Connects a solenoid valve to a spray tube in the carbon dioxide cooling of a search drone. The line carries liquid.

- Valve port: M5 × 0.8 thread, 7.5 mm deep, in a 9 mm wide face.
- Spray tube: copper, 3 mm outside, 1 mm inside, in line with the port. It is joined to this part permanently on the bench.
- The tube has a bend beyond the joint, so it must stop at a chosen angle about the port's axis and stay there without leaking.
- Pressure: 57 bar at 20 °C; a burst disc limits it to 207 bar.
- The pressure may fall only at the tube's outlets. A restriction before them would form dry ice and block the line.
- The part must be turned with a common spanner.
- Quantity: 50 a year.

The part needs a thread, a spanner grip and a socket for the tube, all on one axis. That is a turned piece, made from 7 mm hexagon bar so that the flats come free. Brass C360 cuts cleanly and takes silver solder.

The M5 nipple is 6.5 mm long and stops 1 mm short of the port's floor. Thread sealant closes it and fixes the tube's angle.

The tube sits in a cup, 3.1 mm wide and 3.5 mm deep. At 207 bar the pressure pulls with 7.5 mm² × 20.7 = 156 N on about 33 mm² of solder, or 4.7 MPa.

A 2 mm bore runs right through. It has four times the area of the tube's bore, so the pressure doesn't drop here.

The weakest section is the thread relief, 3.9 mm outside. If pressure acts on the whole thread, 406 N pull on 8.8 mm², or 46 MPa, which soft brass carries.

The model, in FreeCAD:

```python
"""Tube union. Screws into the valve and takes the spray tube, with a full bore"""

import math

import FreeCAD as App
import Part
from FreeCAD import Vector

GLUE_PLAY = 0.1
RELIEF_D = 3.9
RELIEF_W = 1.5
UNION_HEX, UNION_BODY_L, UNION_CUP, UNION_NIPPLE, UNION_BORE = 7, 4.5, 3.5, 6.5, 2
SPRAY_D = 3


def rod(d, start, end):
    return Part.makeCylinder(d / 2, end - start, Vector(0, 0, start))


def hexagon(across, height):
    r = across / 2 / math.cos(math.radians(30))
    points = [Vector(r * math.cos(math.radians(60 * i)), r * math.sin(math.radians(60 * i)), 0) for i in range(6)]
    return Part.Face(Part.makePolygon(points + points[:1])).extrude(Vector(0, 0, height))


union = hexagon(UNION_HEX, UNION_BODY_L)
tip = Part.makeCone(2, 2.5, 0.5, Vector(0, 0, -UNION_NIPPLE))
thread = rod(5, 0.5 - UNION_NIPPLE, -RELIEF_W)  # M5
relief = rod(RELIEF_D, -RELIEF_W, 0)
union = union.multiFuse([relief, thread, tip]).removeSplitter()
union = union.cut(rod(SPRAY_D + GLUE_PLAY, UNION_BODY_L - UNION_CUP, UNION_BODY_L))
union = union.cut(rod(UNION_BORE, -UNION_NIPPLE - 1, UNION_BODY_L + 1))

result = union.removeSplitter()
Part.show(result)
```
